A quadcopter carries its navigation and radio fittings behind the tail, on a mount between its two decks.

- The decks are 35 mm apart. Two standoffs join them, 39 mm apart. Their knurled ends are 6.2 mm across and 7.5 mm long, and the waist between is 5 mm. The mount slides down over them before the upper deck goes on, and must not rattle.
- A satellite receiver, 22 x 20 x 6 mm, faces the sky and goes in and out without tools.
- An SMA socket needs a 6.5 mm hole in a 3 mm panel.
- A T aerial hangs by its 6 mm hub.
- Leads run forward between the standoffs.
- Propeller discs of 165 mm radius turn about axes 205 mm to each side and 78 mm behind the standoffs. Keep 15 mm away in plan.
- It must survive knocks outdoors.
- The maker's printers take only stiff plastics.
- 2,000 a year.

Everything here has to give a little: sleeves over knurls, catches over a receiver, eyes round a hub. That calls for TPU, and since the printers can't take it, the part is injection moulded.

The sleeves narrow to 5.8 mm at the mould's seam, so they stretch over the 6.2 mm knurls and grip the upper ones. At 34.8 mm high, the mount fits under the upper deck.

Behind a cross wall, a tray slopes down at 18°. It holds the SMA panel and then the receiver's pocket. The receiver slides in under two side catches and snaps past an end catch, while two rails press it up by 0.3 mm. Below, two 5.6 mm eyes with 3 mm throats clip onto the hub. The tray is 32 mm wide at its end and stays 24 mm from the discs.

For the mould, walls have 1.5° of draft, and windows in the floor let the core form the catches' undersides. One side pin forms both eyes.

The part in CadQuery (millimetres):

```python
"""Tail mount."""

import math
import cadquery as cq

POST_H = 35
POST_END_D = 6.2
REAR_POST = (19.5, 120)
DRAFT, BORE_DRAFT, SHUT_OFF = 1.5, 0.5, 3  # degrees on the walls, in the sleeves, and where steel shuts on steel
MOUNT_H, MOUNT_W, MOUNT_L = POST_H - 0.2, 47, 21
SLEEVE_D, SLEEVE_NECK = 10.2, POST_END_D - 0.4  # the bore stretches over both knurls of its standoff
WALL_T, CROSS_T, WALL_FLAT, SHOULDER_H, MOUNT_CHAMFER, GUSSET = 4.5, 3, 7, 24, 2, 2
LEAD_WAY_W, LEAD_WAY_TO = 9, 39.5  # for the coax and the receiver's lead
TRAY_SLOPE, TRAY_L, TRAY_W, TRAY_H, TRAY_END_WALL, TRAY_FLOOR = 18, 45.5, 29, 9.5, 3.2, 1.5
BUMPER_W, BUMPER_L, BUMPER_RAMP, BUMPER_CHAMFER, TRAY_CHAMFER = 32, 9, 3, 2, 0.9
WELL_FROM, WELL_TO, WELL_DEPTH, WELL_FLOOR = 3.5, 15, 2.5, 2
SMA_AT, SMA_D, SMA_RING_D, SMA_PANEL, SMA_BODY_D = 9, 6.5, 13.5, 3, 10.5  # seat of an SMA bulkhead socket
RECEIVER_W, RECEIVER_L, RECEIVER_H, RECEIVER_SQUEEZE = 22, 20, 6, 0.3
POCKET_FROM, POCKET_W, POCKET_DEPTH = 18, RECEIVER_W + 0.5, TRAY_H - TRAY_FLOOR
RECEIVER_END = POCKET_FROM + (RECEIVER_H - RECEIVER_SQUEEZE) * math.tan(math.radians(TRAY_SLOPE + SHUT_OFF)) + RECEIVER_L
RAIL_X, RAIL_W, RAIL_FROM, RAIL_SLOPE = 8, 2.4, 27.5, 15  # two rails press it up against the catches
STOP_W, STOP_H, STOP_FROM = 3.6, 4.5, RECEIVER_END - 0.8  # and end in ramps that push it forward
CATCH_T, CATCH_RAMP, CATCH_BAR = 1.6, 28, 3  # the end catch stands on a bar of that depth, which bows outward
SIDE_CATCH_X, SIDE_CATCH_TO, END_CATCH_X, END_CATCH_TIP = 6.5, 23.8, 5.5, RECEIVER_END - 1
SIDE_CATCH = [(13.4, 15.5), (13.4, SIDE_CATCH_TO), (10.5, SIDE_CATCH_TO), (SIDE_CATCH_X, 21.5), (SIDE_CATCH_X, 15.5)]
END_CATCH = [(3, END_CATCH_TIP), (END_CATCH_X, TRAY_L - 1.1)]
AERIAL_HUB_D = 6  # two eyes clip onto the hub of a T aerial
EYE_OUT, EYE_L, EYE_H, EYE_CHAMFER = 14.2, 15, 17, 1.5
EYE_AT, EYE_D, EYE_THROAT, EYE_FLARE = (30, 5), AERIAL_HUB_D - 0.4, AERIAL_HUB_D / 2, 27  # the slit flares to lead the hub in
TRAY_SEAM = cq.Plane(
    origin=(0, MOUNT_L, SHOULDER_H),
    xDir=(1, 0, 0),
    normal=(0, math.sin(math.radians(TRAY_SLOPE)), math.cos(math.radians(TRAY_SLOPE))),
)
TRAY_RIM = cq.Plane(TRAY_SEAM.toWorldCoords((0, 0, TRAY_CHAMFER)), TRAY_SEAM.xDir, TRAY_SEAM.zDir)
FROM_START = (True, False)  # rectangles centred across, and starting at their point
BEYOND = 300  # larger than the part


def both_halves(half):
    """The corners of a right half, closed by their mirror image."""
    return half + [(-x, y) for x, y in reversed(half) if x]


def pair(point):
    x, y = point
    return [(x, y), (-x, y)]


def hanging(corners, depth):
    """A block that hangs from the XY plane and narrows downward, with sharp corners."""
    top = cq.Workplane("XY").polyline(corners).close().val()
    inset = depth * math.tan(math.radians(DRAFT))
    bottom = top.offset2D(-inset, "intersection")[0].moved(cq.Location(cq.Vector(0, 0, -depth)))
    return cq.Workplane(obj=cq.Solid.makeLoft([top, bottom]))


def sunk(sketch, depth):
    """The sketched wire, extruded straight down."""
    return cq.Workplane(obj=cq.Solid.extrudeLinear(sketch.val(), [], cq.Vector(0, 0, -depth)))


def sleeves(diameter, draft):
    """Two round posts, drafted both ways from that diameter at the shoulder."""
    radius, slope = diameter / 2, math.tan(math.radians(draft))
    post = (
        cq.Workplane("XZ")
        .polyline([
            (0, 0),
            (radius - SHOULDER_H * slope, 0),
            (radius, SHOULDER_H),
            (radius - (MOUNT_H - SHOULDER_H) * slope, MOUNT_H),
            (0, MOUNT_H),
        ])
        .close()
        .revolve(360, (0, 0, 0), (0, 1, 0))
    )
    return post.translate((REAR_POST[0], 0, 0)).union(post.translate((-REAR_POST[0], 0, 0)))


def from_below(left, right, front, rear, level, depth, draft):
    """A room that widens downward from that level. Its ceiling lies that deep under the tray's rim."""
    height = level + 1
    spread = 2 * height * math.tan(math.radians(draft))
    under_rim = cq.Workplane(TRAY_RIM).workplane(offset=-depth).rect(BEYOND, BEYOND).extrude(-BEYOND)
    return (
        cq.Workplane("XY", origin=((left + right) / 2, (front + rear) / 2, -1))
        .rect(right - left + spread, rear - front + spread)
        .extrude(height, taper=draft)
        .intersect(under_rim)
    )


def catch_windows():
    """Windows through the floor under the three catches, so that none is an undercut"""
    places = (POCKET_FROM - 0.2, SIDE_CATCH_TO, END_CATCH_TIP, TRAY_L - TRAY_END_WALL, 2 * TRAY_L)
    side, side_end, tip, root, beyond = [TRAY_RIM.toWorldCoords((0, y, 0)) for y in places]
    wall = POCKET_W / 2
    return [*[from_below(left, right, side.y, side_end.y, side.z + 1, 0, SHUT_OFF) for left, right in ((SIDE_CATCH_X, wall), (-wall, -SIDE_CATCH_X))],
            *[from_below(-END_CATCH_X, END_CATCH_X, tip.y, rear.y, tip.z + 1, depth, SHUT_OFF) for rear, depth in ((root, 0), (beyond, CATCH_BAR))]]


def sma_bore():
    return cq.Workplane(TRAY_RIM).moveTo(0, SMA_AT).circle(SMA_D / 2).extrude(-SMA_PANEL)


def tray_hollows():
    """What is open toward the tray's rim: the well round the antenna's ring, and the receiver's pocket with its rails."""
    pocket_front = cq.Plane(
        origin=TRAY_RIM.toWorldCoords((0, POCKET_FROM, 0)),
        xDir=(1, 0, 0),
        normal=(0, math.cos(math.radians(SHUT_OFF)), math.sin(math.radians(SHUT_OFF))),
    )
    rail_h = POCKET_DEPTH - RECEIVER_H + RECEIVER_SQUEEZE
    pocket = (
        cq.Workplane(TRAY_RIM)
        .moveTo(0, POCKET_FROM)
        .rect(POCKET_W, TRAY_L - TRAY_END_WALL - POCKET_FROM, centered=FROM_START)
        .extrude(-POCKET_DEPTH, taper=DRAFT)
    )
    for width, start, height in ((RAIL_W, RAIL_FROM, rail_h), (STOP_W, STOP_FROM, STOP_H)):
        pocket = pocket.cut(
            cq.Workplane(TRAY_RIM)
            .workplane(offset=-POCKET_DEPTH)
            .pushPoints(pair((RAIL_X, start)))
            .rect(width, TRAY_L - start, centered=FROM_START)
            .extrude(height, taper=RAIL_SLOPE)
        )
    # The pocket's front wall and the well's walls follow the mould's draw instead of the tray's slope
    pocket = pocket.intersect(cq.Workplane(pocket_front).rect(BEYOND, BEYOND).extrude(BEYOND))
    well_drop = WELL_DEPTH / TRAY_RIM.zDir.z
    well = sunk(
        cq.Workplane(TRAY_RIM).moveTo(0, WELL_FROM).rect(POCKET_W, WELL_TO - WELL_FROM, centered=FROM_START), well_drop
    ).cut(sunk(cq.Workplane(TRAY_RIM).moveTo(0, SMA_AT).circle(SMA_RING_D / 2), well_drop))
    return [pocket, well]


outer, inner, cross = MOUNT_W / 2, MOUNT_W / 2 - WALL_T, MOUNT_L - CROSS_T
tray, bumper = TRAY_W / 2, BUMPER_W / 2
throat = EYE_AT[1] - math.sqrt(EYE_D ** 2 - EYE_THROAT ** 2) / 2
flare = math.tan(math.radians(EYE_FLARE))
mouth = EYE_THROAT + 2 * throat * flare

# Side walls, cross wall and sleeves, drafted both ways from the seam at the shoulder
walls = both_halves([(inner - GUSSET, cross), (inner, cross - GUSSET), (inner, 0), (outer, 0), (outer, MOUNT_L - MOUNT_CHAMFER), (outer - MOUNT_CHAMFER, MOUNT_L)])
slope = [(WALL_FLAT, MOUNT_H), (MOUNT_L, SHOULDER_H), (MOUNT_L, MOUNT_H)]
mount = (
    cq.Workplane("XY", origin=(0, 0, SHOULDER_H))
    .polyline(walls)
    .close()
    .extrude(MOUNT_H - SHOULDER_H, taper=DRAFT)
    .union(hanging(walls, SHOULDER_H).translate((0, 0, SHOULDER_H)))
    .union(sleeves(SLEEVE_D, DRAFT))
    .cut(cq.Workplane("YZ").polyline(slope).close().extrude(outer, both=True))
)

# Tray with its bumper
plan = both_halves([(tray, 0), (tray, TRAY_L - BUMPER_L - BUMPER_RAMP), (bumper, TRAY_L - BUMPER_L), (bumper, TRAY_L - BUMPER_CHAMFER), (bumper - BUMPER_CHAMFER, TRAY_L)])
block = (
    hanging(plan, TRAY_H - TRAY_CHAMFER)
    .faces("<Z")
    .edges()
    .chamfer(TRAY_CHAMFER)
    .union(cq.Workplane("XY").polyline(plan).close().extrude(TRAY_CHAMFER, taper=45))
)
mount = mount.union(cq.Workplane(obj=block.val().moved(TRAY_SEAM.location)))

# Two eyes under the tray, each with a flared slit
slit_h = throat + EYE_THROAT / 4
slit_top = mouth / 2 - slit_h * flare
slit = [
    (EYE_AT[0] - mouth / 2, 0),
    (EYE_AT[0] + mouth / 2, 0),
    (EYE_AT[0] + slit_top, slit_h),
    (EYE_AT[0] - slit_top, slit_h),
]
eyes = (
    cq.Workplane("XY", origin=(0, 0, EYE_H))
    .moveTo(0, MOUNT_L - CROSS_T / 2)
    .rect(2 * EYE_OUT, EYE_L + CROSS_T / 2, centered=FROM_START)
    .extrude(-EYE_H, taper=DRAFT)
    .faces("<Z")
    .edges(">Y")
    .chamfer(EYE_CHAMFER)
    .cut(cq.Workplane("YZ").moveTo(*EYE_AT).circle(EYE_D / 2).extrude(tray, both=True))
    .cut(cq.Workplane("YZ").polyline(slit).close().extrude(tray, both=True))
)
mount = mount.union(eyes)

for hollow in (*tray_hollows(), sma_bore(), *catch_windows()):
    mount = mount.cut(hollow)
for catch in (SIDE_CATCH, [(-x, y) for x, y in reversed(SIDE_CATCH)], both_halves(END_CATCH)):
    mount = mount.union(cq.Workplane(TRAY_RIM).polyline(catch).close().extrude(CATCH_T, taper=CATCH_RAMP))

# The tray is hollow under the well; the socket's body sits in a recess, and the leads run through notches in both cross walls
for half, front, rear in ((POCKET_W / 2, MOUNT_L, MOUNT_L + EYE_L), (LEAD_WAY_W / 2, 0, LEAD_WAY_TO)):
    mount = mount.cut(from_below(-half, half, front, rear, SHOULDER_H, WELL_DEPTH + WELL_FLOOR, DRAFT))
socket_body = cq.Workplane(TRAY_RIM).workplane(offset=-SMA_PANEL).moveTo(0, SMA_AT).circle(SMA_BODY_D / 2)
mount = mount.cut(sunk(socket_body, WELL_DEPTH))
mount = mount.cut(sleeves(SLEEVE_NECK, -BORE_DRAFT))

result = mount
```
